Near the middle of each side of a machine cabinet, the edge of a sheet deck that carries heavy coils needs a support that also closes the side; 120 are needed a year, for indoor use. Heights are from the ground and widths from the part's centre line: below, a base rail offers a flat outer face with M5 tapped holes at ±144 mm, height 68, and the floor's top is at 87; above, the deck's turned-down rim lies in the same plane from 752 to 782, with 8 mm holes at ±144 mm, height 766, reachable from inside only. Removable panels begin at ±179 mm on either side, other covers start at height 782, and the deck presses down with up to 600 N.

This is a short wall that works as a post, so I make it from one 2 mm steel sheet, 354 mm wide, which leaves 2 mm to each neighbouring panel. It reaches from height 45 to 781 and laps both the rail and the deck's rim.

Both upright edges are turned in by 24 mm, which stiffens the sheet against buckling. The returns run only from 89 to 749, so they clear the floor and the rim. Below, two 5.5 mm holes take M5 screws from outside. Above, flush M6 clinch studs are pressed into 6 mm holes and take nuts from inside, so the outer face stays plain there. Each nut needs a washer under it, as it is only 10 mm across flats and the deck's holes are 8 mm. Each stud carries about 300 N in shear, which is little for M6. Laser cutting and a press brake make it without special tools, and powder coat covers the stud heads.

The model, in OpenSCAD:

```openscad
// Centre panel. The origin is in the middle of the outer face, 413 mm above the ground; y points up and z outward.

$fn = 96;

FRAME = 2;
BEND = 3;
FLOOR_Z = 87;
POST_Z = 45;
FOOT_Z = 68;
CENTRE_W = 354;
CENTRE_SCREWS = 144;
DECK_Z = 782;
DECK_RIM = 30;
DECK_SCREW_Z = 768;
RETURN = 24;
CLEAR = 5.5;
M6 = [6, 1];
SIDES = [-1, 1];

SIDE_Z = [FLOOR_Z, DECK_Z - 1];

eps = 0.01;

function mid(span) = (span[0] + span[1]) / 2;
function size(span) = span[1] - span[0];

h = SIDE_Z[1] - POST_Z;
centre_z = mid([POST_Z, SIDE_Z[1]]);
flange = [-h / 2 + FLOOR_Z - POST_Z + 2, h / 2 - DECK_RIM - 2];

// a rectangle below the x axis, with its top corners rounded
module bent_profile(w, depth, r) {
    hull() {
        for (i = SIDES)
            translate([i * (w / 2 - r), -r])
                circle(r = r);
        translate([-w / 2, -depth])
            square([w, depth - r]);
    }
}

// the side flanges, bent toward -z
module channel() {
    translate([0, mid(flange), 0])
        rotate([90, 0, 0])
            linear_extrude(height = size(flange), center = true)
                difference() {
                    bent_profile(CENTRE_W, RETURN, BEND + FRAME);
                    translate([0, -FRAME])
                        bent_profile(CENTRE_W - 2 * FRAME, RETURN - FRAME + eps, BEND);
                }
}

module hole(d) {
    translate([0, 0, -FRAME - eps])
        cylinder(d = d, h = FRAME + 2 * eps);
}

module panel() {
    difference() {
        union() {
            translate([0, 0, -FRAME / 2])
                cube([CENTRE_W - 2 * (BEND + FRAME), h, FRAME], center = true);
            channel();
        }
        for (i = SIDES) {
            translate([i * CENTRE_SCREWS, FOOT_Z - centre_z, 0])
                hole(CLEAR);
            // flush clinch studs, under the coat
            translate([i * CENTRE_SCREWS, DECK_SCREW_Z - 2 - centre_z, 0])
                hole(M6[0]);
        }
    }
}

panel();
```
